- Foot of a greased chain case on the side of a dredging head; it makes the case removable and tight. 40 a year.
- Datum: the lower sprocket's axis, with the case's long axis running up from it.
- The case's wall is a 2 mm band of 69 mm outside radius round each end, with end centres 228.9 mm apart. It is welded to this part.
- The chain inside reaches 63.6 mm from the sprockets' centres.
- Below lies a flat 12 mm plate with six M8 threads on a 79 mm radius: three round the outside of each end, at 0° and ±40° from the long axis. The bolts' flanges are 17 mm across.
- Four M12 threads also break through that plate, 68 mm either side of the long axis, at 193 and 269 mm up. Grease must not escape past them.
- The case carries about 3.6 kN of chain pull along its long axis. Submerged.

This is a flat ring, so I cut it by laser from 5 mm 304; the thickness gives the 2 mm band something stiff to be welded to and a face to bed on sealant.

Inside, it is flush with the band at 67 mm radius and stays 3.4 mm clear of the chain. Outside, the rim runs to 77 mm. Along the straight sides that reaches 3 mm past the lower two M12 threads, which lie 62 to 74 mm out. They open partly into the case, so sealant closes the rim outside them, and threadlocker on their bolts closes the threads. The upper two lie beside the curved end and start 73 mm from its centre, which leaves 6 mm of sealed rim between them and the grease.

A rim wide enough for the M8 bolts all round would be wasted plate. Instead, six ears of 11 mm radius grow out of it where the threads are. On their 79 mm radius the bolt flanges clear the band by 1.5 mm. The 3.6 kN comes to 0.6 kN a bolt. The long sides have no bolts and rely on the sealant.

CAD program (CadQuery, mm):

```python
"""Case flange."""

from math import cos, radians, sin
import cadquery as cq

CLEAR = {5: 5.5, 6: 6.6, 8: 9, 10: 11, 12: 13.5, 20: 22}
SIDES = (-1, 1)  # down at the lower end, up at the upper end
CHAIN_PITCH = 25.4
CHAIN_SPAN = 8.5 * CHAIN_PITCH
TAKE_UP = (-1, 13)
CASE_R = 69
CASE_T = 2
CASE_FLANGE_T = 5
CASE_SPAN = CHAIN_SPAN + TAKE_UP[1]


def polar(r, angle, centre=(0, 0)):
    return centre[0] + r * cos(radians(angle)), centre[1] + r * sin(radians(angle))


CASE_BOLTS = [polar(way * (CASE_R + 10), angle, (0, h)) for way, h in zip(SIDES, (0, CASE_SPAN)) for angle in (50, 90, 130)]


def case_slot(r, span=CASE_SPAN):
    return cq.Workplane("XY").pushPoints([(0, span / 2)]).slot2D(span + 2 * r, 2 * r, 90)


def make_case_flange():
    lugs = cq.Workplane("XY").pushPoints(CASE_BOLTS).circle(11).extrude(CASE_FLANGE_T)
    holes = cq.Workplane("XY").pushPoints(CASE_BOLTS).circle(CLEAR[8] / 2).extrude(CASE_FLANGE_T)
    return (
        case_slot(CASE_R + 8)
        .extrude(CASE_FLANGE_T)
        .union(lugs)
        .cut(case_slot(CASE_R - CASE_T).extrude(CASE_FLANGE_T))
        .cut(holes)
    )


result = make_case_flange()
```
